The top cover of a laboratory instrument has an opening through which technicians reach a vent valve and a calibrant vial. It needs a lid that comes off by hand, without tools, and doesn't slide about.

Positions are from the opening's left front corner, heights from the cover's top face.

- Opening: 100 mm wide and 90 mm deep, in painted steel 1.5 mm thick.
- The calibrant valve's body, 22 mm across, stands at (65, 55); its top is 7 mm below the face.
- The vent valve is at (35, 21), 21 mm below the face.
- The lid may stand up to 3 mm proud and must match the cover's colour.
- Only 24 V parts lie straight beneath. To their side, 35 mm left of the opening and 68 mm below the face, is the top edge of an uncovered circuit board that carries up to 200 V and radio-frequency voltage.
- 200 pieces a year.

Gravity is enough to hold a lid on a level cover, so there are no catches. The sheet extends 6 mm past the opening at left and right, and these ears rest on the cover. Front and rear edges fold down 10 mm. The folds are 89 mm apart outside and 99 mm long, so they locate the lid in both directions with 0.5 mm of play at each side. Paint takes some of that but doesn't close it.

The folds reach 8.5 mm below the cover's face, close to the front and rear edges, well clear of both valves.

An 18 mm finger hole near the rear left lifts the lid, so no handle is needed. It lies clear of both valves.

With the lid off, a hand can reach the 200 V board at the left, and nothing in the lid or the opening prevents it. A lid that lifts off without tools can't be the guard, so I ask the board's designer for an insulating cover over the board and its connectors, held by screws. It is about 240 mm long and 115 mm high, and 65 mm deep to take the plugged-in leads. Its air slots are at most 4 mm wide, too narrow for a finger. The lid must not go into use until that cover is fitted.

Steel of 1.52 mm, laser-cut and folded, stands 1.5 mm proud. It is tumbled because hands hold its edges, then powder coated like the cover.

The part in OpenSCAD (millimetres):

```openscad
// Analyser hatch, in the instrument's frame: the opening's left front corner is at (175, 60), and the cover's top face at z = 410.

$fn = 96;
eps = 0.01;

STEEL = 1.52;
MS_H = 410;
HATCH = [[175, 275], [60, 150]];  // over the vent valve and the calibrant
HATCH_LAP = 6;
FLANGE = 10;  // outside height
EAR_R = 2;
FINGER_D = 18;

function inset(span, by) = [span[0] + by, span[1] - by];

xs = inset(HATCH[0], 0.5);
ys = inset(HATCH[1], 0.5);
ear_xs = inset(HATCH[0], -HATCH_LAP);
ear_ys = inset(ys, 2 * STEEL + 1);
top = MS_H + STEEL;
foot = top - FLANGE;

module oblong(us, vs) {
    translate([us[0], vs[0]])
        square([us[1] - us[0], vs[1] - vs[0]]);
}

// An oblong with its two upper corners rounded
module arch(us, vs, radius) {
    hull() {
        oblong(us, [vs[0], vs[1] - radius]);
        for (u = inset(us, radius))
            translate([u, vs[1] - radius])
                circle(radius);
    }
}

// Sheet with both flanges folded down, bent to an inside radius of one thickness
module section() {
    difference() {
        arch(ys, [foot, top], 2 * STEEL);
        arch(inset(ys, STEEL), [foot - eps, MS_H], STEEL);
    }
}

module plan() {
    difference() {
        union() {
            oblong(xs, inset(ys, -eps));
            // it lies on these ears
            offset(r = EAR_R)
                oblong(inset(ear_xs, EAR_R), inset(ear_ys, EAR_R));
        }
        // for a finger
        translate([xs[0] + 20, ys[1] - 24])
            circle(d = FINGER_D);
    }
}

intersection() {
    translate([ear_xs[0] - eps, 0, 0])
        rotate([90, 0, 90])
            linear_extrude(ear_xs[1] - ear_xs[0] + 2 * eps)
                section();
    translate([0, 0, foot - eps])
        linear_extrude(FLANGE + 2 * eps)
            plan();
}
```
